This frame joins a magnetic drill's head to its magnet and houses the switchgear. x runs back from the spindle axis, y from the centre plane, z up from the work.

Magnet: top at z 49, M6 threads at x 123 and 183, y ±24; leads rise from it at x 123 and 164.
Guide rails, z 50 to 301: seats at x 94.5, flanks at y -37 and 37.5, M5 screws at y ±31.5, z 72, 150, 278; M5 gib screws at x 87.5.
Stop block: seat at x 104, y 15, z 253 to 283.
Feed shaft: x 110, z 225; 32 mm bush to y -43, 28 x 7 bearing to y 47.
Panels: 91 x 128 in front, 98 x 133 behind, centred near x 153, z 128.
Glands: M16 for the mains cord, in the back at y 0, z 108; M12 for the conduit to the head, in the top at x 149, y 24.

The head pulls up with 2,500 N on the spindle axis. The 14 kg machine is carried by this part, on wet, dusty sites. 3,000 a year.

Column, switch room and carrying grip in one piece suit a die casting in A380 at this volume. Outer faces have 1° of draft. Rail seats, feed bores and the foot are machined from 0.5 to 1 mm of stock, because the head's alignment depends on them.

The pull tips the frame about its rear edge, 196 mm behind the spindle. Each front bolt takes up to 2,500 x 196 / 73 / 2 = 3.4 kN, so the M6 bolts stand on ribbed bosses in a hollow foot.

The switch room is cored from the far side. Behind the front panel a 4.5 mm wall remains, open only where the controls pass, because it carries feed force from column to foot.

The grip is an arc 20 mm deep and 20 mm wide with four finger hollows. Cores from the far side lighten it and leave the near face whole.

A machined spot in the switch room gives the earth screw bare metal.

CAD program (CadQuery, mm):

```python
"""Frame."""

from math import acos, cos, degrees, radians, sin, sqrt, tan
import cadquery as cq

DRAFT = 1
CORE_DRAFT = 1.5
STOCK = 0.5
PITCH = {3: 0.5, 4: 0.7, 5: 0.8, 6: 1, 8: 1, 10: 1.5, 12: 1.5, 16: 1.5}
CLEAR = {3: 3.4, 4: 4.5, 5: 5.5, 6: 6.6}
MAGNET_H = 49
BOLT_X = (123, 183)
BOLT_Y = 24
BOLT_SEAT = 66
SEAT_H = 16
LEAD_X = 140
LEAD_D = 10
BOLTS = [(x, y) for x in BOLT_X for y in (-BOLT_Y, BOLT_Y)]
FRAME_Y, FRAME_TOP, COLUMN_FRONT, COLUMN_BACK = 41, 301, 80.5, 110
BOX_BACK, BOX_BOTTOM, BOX_TOP, PLINTH_Y, PLINTH_BACK = 205, 57, 198, 39.5, 196
LOOP_CENTRE, LOOP_R, LOOP_DEPTH, LOOP_Y, FINGERS = (82, 171), 131, 20, 10, (27, 38, 49, 60)
LOOP_CORES = [(10.5, LOOP_R - 11, 72.5), *[(7.5, LOOP_R - 9, a + 5.5) for a in FINGERS], (9, LOOP_R - 9.5, 21.5), (9, LOOP_R - 12, 15.5)]  # in the grip's ends and ridges: size, radius, angle
FEED_X, FEED_Z, BULGE_R, EYE_D, EYE_NEAR, EYE_FAR, LUG_ANGLE = 110, 225, 24, 43, 43, 47, 110
FEED_BORE, FEED_SEAT, FEED_SHOULDER, FEED_HOLE = 32, 28, 39.2, 24  # bush, 6902 bearing
LEDGE_X, CHANNEL_X, CHANNEL_Y, GIB_ROOM = 94.5, 104, 37, 0.5
PANEL_X, PANEL_Z, PANEL_W, PANEL_H, PANEL_R, PANEL_T = 152.5, 126, 91, 128, 13, 2
PANEL_SCREWS = [(x, z) for x in (-35, 35) for z in (-55, 55)]
SWITCH_X = 17
DIAL_X = -18
DIAL_Z = -37
LAMP_Z = -11
ROOM_X, ROOM_Z, ROOM_W, ROOM_H, LIP, PANEL_TAP = 154, 129.5, 92, 127, 4.5, 8
WALL_OPENINGS = [(SWITCH_X, 0, 26, 104, 4), (DIAL_X, DIAL_Z, 20, 20, 9), (DIAL_X, LAMP_Z + 6, 12, 26, 5)]  # x, z, width, height, radius
REAR_SCREWS = [(x, z) for x in (-43, 43) for z in (-40, 40)]
EARTH_SCREW, EARTH_Y, EARTH_SPOT, CORD_Z, CONDUIT_FOOT, SPOT = (41, 2), 22, 9, 108, (149, 24), 0.8
STROKE = 170
SLIDE_X = 80
RAIL_SCREW_Y = 31.5
RAIL_SCREWS = (72, 150)
RAIL_TOP_SCREW = 278
RAIL_TAP = 17
GIB_X, GIB_SCREWS, GIB_BOSS = 87.5, (80, 140, 200, 260), 2.5
SLIDE_PINS = [(16, 79), (-16, 227)]
PIN_D = (8, 6)
STOP_Y, STOP_Z, STOP_SIZE = 15, SLIDE_PINS[0][1] + STROKE + PIN_D[0] / 2, (11, 10, 30)  # the block that this pin meets
STOP_SCREWS = (STOP_Z + 7, STOP_Z + STOP_SIZE[2] - 7)


def polar(r, angle, centre=(0, 0)):
    return centre[0] + r * cos(radians(angle)), centre[1] + r * sin(radians(angle))


UP, DOWN, FRONT, BACK, NEAR, FAR = (0, 0, 1), (0, 0, -1), (-1, 0, 0), (1, 0, 0), (0, -1, 0), (0, 1, 0)


def facing(point, way):
    """The plane through a point whose normal is `way`; on an upright plane, local y is up."""
    return cq.Plane(point, (1, 0, 0) if way[2] else (-way[1], way[0], 0), way)


def cone(point, way, d, z0, z1, angle=CORE_DRAFT):
    """A pin or boss that is d across at z0 and narrows toward z1, measured from the point along `way`."""
    h = abs(z1 - z0)
    pin = cq.Solid.makeCone(d / 2, d / 2 - h * tan(radians(angle)), h, cq.Vector(0, 0, z0), cq.Vector(0, 0, 1 if z1 > z0 else -1))
    return pin.moved(cq.Location(facing(point, way)))


def raised(point, way, w, h, r, height, angle=CORE_DRAFT, edge=0):
    """A drafted pad or pocket with round corners, standing on a plane; edge rounds its top."""
    outline = cq.Sketch().rect(w, h).vertices().fillet(r)
    pad = cq.Workplane("XY").placeSketch(outline).extrude(height, taper=angle)
    if edge:
        pad = pad.faces(">Z").edges().fillet(edge)
    return cq.Workplane(obj=pad.val().moved(cq.Location(facing(point, way))))


def parted(corners, half):
    """A square-cornered side outline of (x, z, radius), counterclockwise, drafted both ways from the parting at y = 0."""

    def section(y):
        inset = abs(y) * tan(radians(DRAFT))
        side = cq.Workplane("XZ", origin=(0, y, 0))
        for i, (x, z, r) in enumerate(corners):
            x0, z0, _ = corners[i - 1]
            x1, z1, _ = corners[(i + 1) % len(corners)]
            a = cq.Vector(x - x0, z - z0, 0).normalized()
            b = cq.Vector(x1 - x, z1 - z, 0).normalized()
            turn = a.cross(b).z  # 1 at an outer corner, -1 at an inner one
            corner = cq.Vector(x, z, 0) + (b - a) * (inset * turn)
            r = r - inset * turn if r else 0
            start = corner - a * r
            side = side.lineTo(start.x, start.y) if i else side.moveTo(start.x, start.y)
            if r:
                middle, end = corner + (b - a) * (r * (1 - sqrt(0.5))), corner + b * r
                side = side.threePointArc((middle.x, middle.y), (end.x, end.y))
        return side.close().val()

    return cq.Workplane(obj=cq.Solid.makeLoft([section(0), section(-half)], True)).mirror("XZ", union=True)


def grip(y):
    """The grip's outline at y, with four finger hollows, drawn in by the draft."""
    inset = abs(y) * tan(radians(DRAFT))
    inner, hollow, ridge, shoulder = LOOP_R - LOOP_DEPTH, 13, 5.5, 40
    reach, half = inner - 6.5, (FINGERS[1] - FINGERS[0]) / 2

    # centres of the rounds at the ends of the hollows and on the ridges between them
    end = degrees(acos((reach**2 + (inner + ridge) ** 2 - (hollow + ridge) ** 2) / (2 * reach * (inner + ridge))))
    crest = reach * cos(radians(half)) + sqrt((hollow + ridge) ** 2 - (reach * sin(radians(half))) ** 2)
    first, last = FINGERS[0] - end, FINGERS[-1] + end
    circles = [(polar(inner + ridge, first, LOOP_CENTRE), ridge - inset)]
    for a in FINGERS:
        circles.append((polar(reach, a, LOOP_CENTRE), hollow + inset))
        circles.append((polar(crest, a + half, LOOP_CENTRE), ridge - inset))
    circles[-1] = (polar(inner + ridge, last, LOOP_CENTRE), ridge - inset)

    # the shoulder between the outer round and the back
    shoulder_x = BOX_BACK - 1 - shoulder
    bend = degrees(acos((shoulder_x - LOOP_CENTRE[0]) / (LOOP_R - shoulder)))
    shoulder_centre = polar(LOOP_R - shoulder, bend, LOOP_CENTRE)

    top, foot = 79, 7  # angles of the ends
    r_out, r_in, r_bend = LOOP_R - inset, inner + inset, shoulder - inset
    foot_point = polar(r_in, foot, LOOP_CENTRE)
    side = (
        cq.Workplane("XZ", origin=(0, y, 0))
        .moveTo(*polar(r_out, top, LOOP_CENTRE))
        .threePointArc(polar(r_out, (top + bend) / 2, LOOP_CENTRE), polar(r_out, bend, LOOP_CENTRE))
        .threePointArc(polar(r_bend, bend / 2, shoulder_centre), polar(r_bend, 0, shoulder_centre))
        .lineTo(shoulder_centre[0] + r_bend, foot_point[1])
        .lineTo(*foot_point)
        .threePointArc(polar(r_in, (foot + first) / 2, LOOP_CENTRE), polar(r_in, first, LOOP_CENTRE))
    )
    centres = [cq.Vector(*c, 0) for c in (LOOP_CENTRE, *[c for c, _ in circles], LOOP_CENTRE)]
    for before, centre, after, (_, r) in zip(centres, centres[1:], centres[2:], circles):
        u, v = (before - centre).normalized(), (after - centre).normalized()
        middle, stop = centre + (u + v).normalized() * r, centre + v * r
        side = side.threePointArc((middle.x, middle.y), (stop.x, stop.y))
    side = side.threePointArc(polar(r_in, (last + top) / 2, LOOP_CENTRE), polar(r_in, top, LOOP_CENTRE))
    return side.close().val()


def grip_core(y):
    """The outline at y of the curved slot that hollows the grip."""
    r, a0, a1 = LOOP_R - 7, FINGERS[0] - 3, 75
    half = 3 - (LOOP_Y + 1 - y) * tan(radians(3))
    return (
        cq.Workplane("XZ", origin=(0, y, 0))
        .moveTo(*polar(r + half, a0, LOOP_CENTRE))
        .threePointArc(polar(r + half, (a0 + a1) / 2, LOOP_CENTRE), polar(r + half, a1, LOOP_CENTRE))
        .threePointArc(polar(half, a1 + 90, polar(r, a1, LOOP_CENTRE)), polar(r - half, a1, LOOP_CENTRE))
        .threePointArc(polar(r - half, (a0 + a1) / 2, LOOP_CENTRE), polar(r - half, a0, LOOP_CENTRE))
        .threePointArc(polar(half, a0 - 90, polar(r, a0, LOOP_CENTRE)), polar(r + half, a0, LOOP_CENTRE))
        .close()
        .val()
    )


def carrying_loop():
    """The frame's grip, with four finger hollows."""
    loop = (
        cq.Workplane(obj=cq.Solid.makeLoft([grip(0), grip(-LOOP_Y)], True))
        .faces("<Y")
        .edges()
        .filter(lambda e: e.Center().x > CHANNEL_X + 2 and e.Center().z > BOX_TOP - 5)
        .fillet(4)
        .mirror("XZ", union=True)
    )
    foot, rise = BOX_TOP - 6, 12 * tan(radians(DRAFT))
    below = [(-12, foot - 12), (12, foot - 12), (12, foot + rise), (0, foot), (-12, foot + rise)]
    loop = loop.cut(cq.Workplane("YZ").polyline(below).close().extrude(BOX_BACK))

    # cored from the far side
    core = cq.Workplane(obj=cq.Solid.makeLoft([grip_core(LOOP_Y + 1), grip_core(4 - LOOP_Y)], True))
    for d, r, a in LOOP_CORES:
        x, z = polar(r, a, LOOP_CENTRE)
        core = core.union(cone((x, 0, z), FAR, d, LOOP_Y + 1, 4.5 - LOOP_Y, 3))
    return loop.cut(core)


def frame_window():
    """The front panel's recess. The wall behind it carries the feed force and is open only for the controls"""
    window = raised((PANEL_X, PANEL_T - FRAME_Y, PANEL_Z), NEAR, PANEL_W + 0.6, PANEL_H + 0.6, PANEL_R + 0.3, 3, 0)
    for x, z, w, h, r in WALL_OPENINGS:
        window = window.union(raised((PANEL_X + x, PANEL_T - FRAME_Y, PANEL_Z + z), FAR, w, h, r, LIP, 3))
    return window


def frame_room():
    """The switch box's room, cored from the far side round the bosses of the screws"""
    floor = PANEL_T + LIP - FRAME_Y
    room = raised((ROOM_X, FRAME_Y, ROOM_Z), NEAR, ROOM_W, ROOM_H, 7, FRAME_Y - floor, DRAFT)
    for x, z in PANEL_SCREWS:
        room = room.cut(cone((PANEL_X + x, 0, PANEL_Z + z), FAR, 10, floor, floor + PANEL_TAP - LIP, 3))
    for (x, z), top in (*[(screw, FRAME_Y) for screw in REAR_SCREWS], (EARTH_SCREW, EARTH_Y + STOCK)):
        room = room.cut(raised((ROOM_X + x * 1.05, floor, ROOM_Z + z), FAR, 14, 9.6, 4, top - floor, 0.6))
    return room


def frame_channel():
    """The column's channel with its pockets, cored from the front."""
    middle, length = (MAGNET_H + FRAME_TOP) / 2, FRAME_TOP - MAGNET_H + 20
    start = LEDGE_X - STOCK - 1
    channel = raised((COLUMN_FRONT - 2, 0, middle), BACK, 2 * CHANNEL_Y - 0.4, length, 3, LEDGE_X - STOCK - COLUMN_FRONT + 2)
    channel = channel.union(raised((start, 0, middle), BACK, 44, length - 4, 3, CHANNEL_X - start, 3, 1.5))
    for z0, z1 in ((MAGNET_H + 4, RAIL_SCREWS[0] - 6), (RAIL_SCREWS[0] + 6, RAIL_SCREWS[1] - 6), (RAIL_SCREWS[1] + 6, BOX_TOP - 5.5),
                   (FEED_Z + BULGE_R, RAIL_TOP_SCREW - 6), (RAIL_TOP_SCREW + 6, FRAME_TOP - 5)):
        for y in (-31, 31):
            channel = channel.union(raised((start, y, (z0 + z1) / 2), BACK, 10, z1 - z0, 2.5, CHANNEL_X - start, 3, 1.5))
    for y in (-RAIL_SCREW_Y, RAIL_SCREW_Y):
        for z in (*RAIL_SCREWS, RAIL_TOP_SCREW):
            channel = channel.union(cone((0, y, z), BACK, 3.9, start, CHANNEL_X + 1, 2))
    bulge = (
        cq.Workplane(facing((start, 0, FEED_Z - 5), BACK))
        .rect(2 * CHANNEL_Y - 1.6, 2 * BULGE_R + 1)
        .extrude(FEED_X + BULGE_R - 5 - start, taper=CORE_DRAFT)
        .faces(">X")
        .edges(">Z")
        .fillet(BULGE_R - 6)
    )
    bulge = bulge.edges().filter(lambda e: e.Center().x > start + 1).fillet(1.5)
    return channel.union(bulge)


def frame_hollow_foot():
    """The plinth's hollow round the ribbed bolt bosses, cored from below"""
    hollow = raised((PANEL_X - 3, 0, MAGNET_H - 2), UP, 85, 2 * PLINTH_Y - 7, 3, BOX_BOTTOM - MAGNET_H + 5, 3, 1.5)
    for x, y in BOLTS:
        hollow = hollow.cut(cone((x, y, 0), UP, 15, BOX_BOTTOM + 3, MAGNET_H - 3, 3))
        hollow = hollow.cut(raised((x, y, BOX_BOTTOM + 3), DOWN, 5.5, 28, 1, 14, 3))
        hollow = hollow.union(cone((x, y, 0), UP, 6.2, MAGNET_H - 2, BOLT_SEAT - 3, 2))
    return hollow


def frame_casting():
    side = [
        (COLUMN_FRONT, BOX_BOTTOM, 0),
        (BOX_BACK, BOX_BOTTOM, 12),
        (BOX_BACK, BOX_TOP, 15),
        (FEED_X + BULGE_R, BOX_TOP, 4),
        (FEED_X + BULGE_R, FEED_Z + BULGE_R, BULGE_R - 3),
        (COLUMN_BACK, FEED_Z + BULGE_R, 2),
        (COLUMN_BACK, FRAME_TOP, 4),
        (COLUMN_FRONT, FRAME_TOP, 0),
    ]
    casting = parted(side, FRAME_Y).edges("|Z and (<Y or >Y)").edges("<X").chamfer(1.2)
    plinth = [
        (COLUMN_FRONT + 2, MAGNET_H - 2 * STOCK, 0),
        (PLINTH_BACK, MAGNET_H - 2 * STOCK, 0),
        (PLINTH_BACK, BOX_BOTTOM + 4, 0),
        (COLUMN_FRONT + 2, BOX_BOTTOM + 4, 0),
    ]
    casting = casting.union(parted(plinth, PLINTH_Y)).union(carrying_loop())
    for way, height in ((NEAR, EYE_NEAR + STOCK), (FAR, EYE_FAR)):
        casting = casting.union(cone((FEED_X, 0, FEED_Z), way, EYE_D, FRAME_Y - 1, height, 5))
        for a in (LUG_ANGLE, LUG_ANGLE + 180):
            x, z = polar(EYE_D / 2 + 1, a, (FEED_X, FEED_Z))
            casting = casting.union(cone((x, 0, z), way, 13, FRAME_Y - 1, FRAME_Y + 1, 5))
    for z in GIB_SCREWS:
        casting = casting.union(cone((GIB_X + 1, 0, z), FAR, 11, FRAME_Y - 1, FRAME_Y + GIB_BOSS, 5))
    for core in (frame_window(), frame_room(), frame_channel(), frame_hollow_foot()):
        casting = casting.cut(core)
    for way, d, floor in ((NEAR, FEED_BORE, CHANNEL_Y - 4), (FAR, FEED_SEAT, FEED_SHOULDER + STOCK), (FAR, FEED_HOLE, CHANNEL_Y - 4)):
        casting = casting.cut(cone((FEED_X, 0, FEED_Z), way, d - 2 * STOCK, EYE_FAR + 1, floor))
    return casting


def on(body, point, way, points=((0, 0),)):
    """Points on a plane of the body, ready for holes."""
    return body.copyWorkplane(cq.Workplane(facing(point, way))).pushPoints(list(points))


def tapped(spots, m, length):
    """Threads of a set depth, with the tap drill's run-out; those for the front panel and the rails come out in the switch room."""
    return spots.cboreHole(m - PITCH[m], m, length, length + 2 * PITCH[m])


EARTH = (ROOM_X + EARTH_SCREW[0], EARTH_Y, ROOM_Z + EARTH_SCREW[1])

part = frame_casting()
part = part.cut(cq.Workplane("XY", origin=(0, -100, 0)).box(300, 200, MAGNET_H, centered=False))
part = part.cut(
    cq.Workplane("XY", origin=(SLIDE_X, -CHANNEL_Y, 0)).box(LEDGE_X - SLIDE_X, 2 * CHANNEL_Y + GIB_ROOM, FRAME_TOP + 1, centered=False)
)

eye = facing((FEED_X, -EYE_NEAR, FEED_Z), NEAR)
part = part.cut(cq.Workplane(eye).circle(FEED_BORE / 2).extrude(-10))
part = part.cut(cq.Workplane(eye).circle(EYE_D / 2 + 1).extrude(1))
part = on(part, (FEED_X, EYE_FAR, FEED_Z), FAR).cboreHole(FEED_HOLE, FEED_SEAT, EYE_FAR - FEED_SHOULDER, 14)

# seat of the bolts
part = part.cut(
    cq.Workplane(facing((sum(BOLT_X) / 2, -BOLT_Y - 6.5, BOLT_SEAT + SEAT_H / 2), FAR))
    .slot2D(BOLT_X[1] - BOLT_X[0] + 12 + SEAT_H, SEAT_H)
    .extrude(FRAME_Y + BOLT_Y + 6.5)
)
part = on(part, (0, 0, MAGNET_H), DOWN, BOLTS).hole(CLEAR[6], 20)
part = on(part, (LEAD_X, 0, MAGNET_H), DOWN).hole(LEAD_D + 2, 20)

part = tapped(on(part, (PANEL_X, PANEL_T - FRAME_Y, PANEL_Z), NEAR, PANEL_SCREWS), 4, PANEL_TAP)
part = tapped(on(part, (ROOM_X, FRAME_Y, ROOM_Z), FAR, REAR_SCREWS), 4, PANEL_TAP)
part = tapped(on(part, EARTH, FAR), 4, PANEL_TAP)
part = part.cut(cq.Workplane(facing(EARTH, FAR)).circle(EARTH_SPOT / 2).extrude(2 * STOCK))  # bare metal for the earth

part = on(part, (GIB_X, FRAME_Y + GIB_BOSS, 0), FAR, [(0, z) for z in GIB_SCREWS]).hole(5, 8)
part = tapped(on(part, (LEDGE_X, 0, 0), FRONT, [(y, z) for y in (-RAIL_SCREW_Y, RAIL_SCREW_Y) for z in RAIL_SCREWS]), 5, RAIL_TAP)
part = on(part, (COLUMN_BACK, 0, RAIL_TOP_SCREW), BACK, [(-RAIL_SCREW_Y, 0), (RAIL_SCREW_Y, 0)]).cboreHole(CLEAR[5], 10, SPOT, 17)
part = on(part, (COLUMN_BACK, 0, 0), BACK, [(STOP_Y, z) for z in STOP_SCREWS]).cboreHole(CLEAR[5], 9, SPOT, 10)
part = on(part, (BOX_BACK, 0, CORD_Z), BACK).cboreHole(16, 24, SPOT, 11)
part = on(part, (*CONDUIT_FOOT, BOX_TOP), UP).cboreHole(12, 21, SPOT, 11)

result = part
```
